This middle housing of a 60 mm square servo motor joins two end brackets 63.5 mm apart, holds the stator core against 3.8 N m and sheds about 60 W; 60,000 a year, in coolant splash. From the axis and the front end face, bracket spigots for 55 mm (front) and 56 mm (rear) bores enter 2.8 mm, the core (56.08 ±0.04 mm across, 43 mm long) starts at 10 mm, four M3 tie screws pass on a 62 mm circle at 58.5° and every 90°, and M5 screws with 8.5 mm heads pass the corners, 24.75 mm from both centrelines. A sealed power receptacle sits on top, 30 mm up: its skirt fills x −8.6 to 1.6, z 51.9 to 56.3, with leads behind it to z 59, its M2 screws at (5.5, 59.5) and (−16.5, 48.1), and an M2 earth stud with a 4 mm washer at (−10.9, 53.8).

The outside is the same along the whole length, so the frame is sawn from its own 6063 extrusion, whose die also gives the four 10.5 mm corner channels for the M5 screws. The wall is 2 mm at the flats and 1.3 mm between tie screws and bore.

The core is 0.08 mm larger than its 56 mm seat. At 150 °C the bore grows 0.17 mm, so the core drops in, wetted with epoxy, and stops on the 0.5 mm step to the 55 mm bore. At the tightest fit the mean hoop stress is up to 0.13 / 56 × 69 GPa = 160 MPa. The alloy yields at about 170 MPa, so the thinnest places may give a little.

Both bores open 0.7 mm wider at their mouths, so the spigots' O-rings enter uncut. The window leaves 0.2 mm beside the skirt and room behind it for the leads. The earth stud gets a seat milled 0.7 mm deep and masked from the paint, for bare contact. The receptacle's M2 hole nearer the middle breaks into the bore, so its screw needs thread sealant.

The model, in build123d:

```python
"""Frame."""

import math
from build123d import *

SIDE = 60
RECESS = 10.5  # the four corner channels clear M5 socket screws and their key
RECESS_R = 5
EDGE_R = 0.8
FRONT_L = 16.5
FRAME_L = 63.5
SCREW_PCD = 62
COVER_ANGLE = 31.5
TIE_ANGLE = 90 - COVER_ANGLE
M3_CLEAR = 3.4
FRONT_BORE = 55
STATOR_BORE = 56
MOUTH, MOUTH_L = 0.7, 0.6  # each bore opens wider than its O-ring stands
STACK_AT = 26.5
M2_DRILL = 1.6
M2_DEPTH, M2_DRILLED = 3.6, 4.6
POWER_X, POWER_AT = -5.5, 70.3
POWER_SCREW = (11, 5.7)
POWER_PITCH = 3.2
POWER_PINS = [(2 + POWER_PITCH * k, 0) for k in (-1, 0, 1)]  # U, V, W
EARTH_X = -5.4
EARTH_SEAT_W, EARTH_SEAT, EARTH_RELIEF_D, EARTH_RELIEF, EARTH_TAPPED = 4.2, 0.7, 2.4, 0.2, 4.9  # in the frame
WINDOW, WINDOW_AT, WINDOW_R = (10.6, 7.7), (POWER_PINS[1][0], -1.75), 2.2  # in the frame


def diagonal(corner, hand):
    return [(corner[0], hand * corner[1]), (-corner[0], -hand * corner[1])]


POWER_SCREWS = diagonal(POWER_SCREW, -1)


def slope(length, angle):
    return length * math.tan(math.radians(angle))


def half_section(*corners):
    """The section of a round feature, from corners given as diameter and z."""
    with BuildSketch(Plane.XZ) as section:
        Polygon(*[(d / 2, z) for d, z in corners], align=None)
    return section.sketch


def body_outline():
    """The square with four corner channels that frame and brackets share."""
    with BuildSketch() as outline:
        Rectangle(SIDE, SIDE)
        with GridLocations(SIDE, SIDE, 2, 2):
            RectangleRounded(2 * RECESS, 2 * RECESS, RECESS_R, mode=Mode.SUBTRACT)
        fillet([v for v in outline.vertices() if max(abs(v.X), abs(v.Y)) > SIDE / 2 - EDGE_R], EDGE_R)
    return outline.sketch


def blind_holes(places, z, way, d, depth, drill, drilled):
    """Tapped holes that enter the face at z, each with the drill's run-on and point."""
    with BuildPart() as hole:
        revolve(half_section((0, 0), (d, 0), (d, way * depth), (drill, way * depth), (drill, way * drilled), (0, way * (drilled + slope(drill / 2, 20)))))
    return [Pos(x, y, z) * hole.part for x, y in places]


def frame_bore_corners():
    """The frame's bore from the rear: lead-in, stator seat, its shoulder, and the front spigot's seat."""
    shoulder = STACK_AT - FRONT_L
    return [(STATOR_BORE + MOUTH, FRAME_L), (STATOR_BORE, FRAME_L - MOUTH_L), (STATOR_BORE, shoulder),
            (FRONT_BORE, shoulder), (FRONT_BORE, MOUTH_L), (FRONT_BORE + MOUTH, 0)]


def top_plane(x, z, height):
    """The seat of a connector: its z points up, its y to the front."""
    return Plane(origin=(x, height, z), x_dir=(1, 0, 0), z_dir=(0, 1, 0))


seat = top_plane(POWER_X, POWER_AT - FRONT_L, SIDE / 2)
with BuildPart() as frame:
    extrude(body_outline(), amount=FRAME_L)
    revolve(half_section((0, FRAME_L), *frame_bore_corners(), (0, 0)), mode=Mode.SUBTRACT)
    with PolarLocations(SCREW_PCD / 2, 4, TIE_ANGLE):
        Hole(M3_CLEAR / 2)
    # Window for the power leads and two M2 holes for the receptacle; the one near the middle runs through the wall
    with BuildSketch(seat):
        with Locations(WINDOW_AT):
            RectangleRounded(*WINDOW, WINDOW_R)
    extrude(amount=-RECESS / 2, mode=Mode.SUBTRACT)
    add([seat * hole for hole in blind_holes(POWER_SCREWS, 0, -1, 2, M2_DEPTH, M2_DRILL, M2_DRILLED)], mode=Mode.SUBTRACT)
    # Bare seat and M2 thread for the earth contact, relieved where that thread runs out
    with BuildSketch(seat):
        with Locations((EARTH_X / 2, 0)):
            SlotCenterToCenter(-EARTH_X, EARTH_SEAT_W)
    extrude(amount=-EARTH_SEAT, mode=Mode.SUBTRACT)
    with Locations(seat * Pos(EARTH_X, 0, -EARTH_SEAT)):
        CounterBoreHole(1, EARTH_RELIEF_D / 2, EARTH_RELIEF, EARTH_TAPPED)

result = frame.part
```
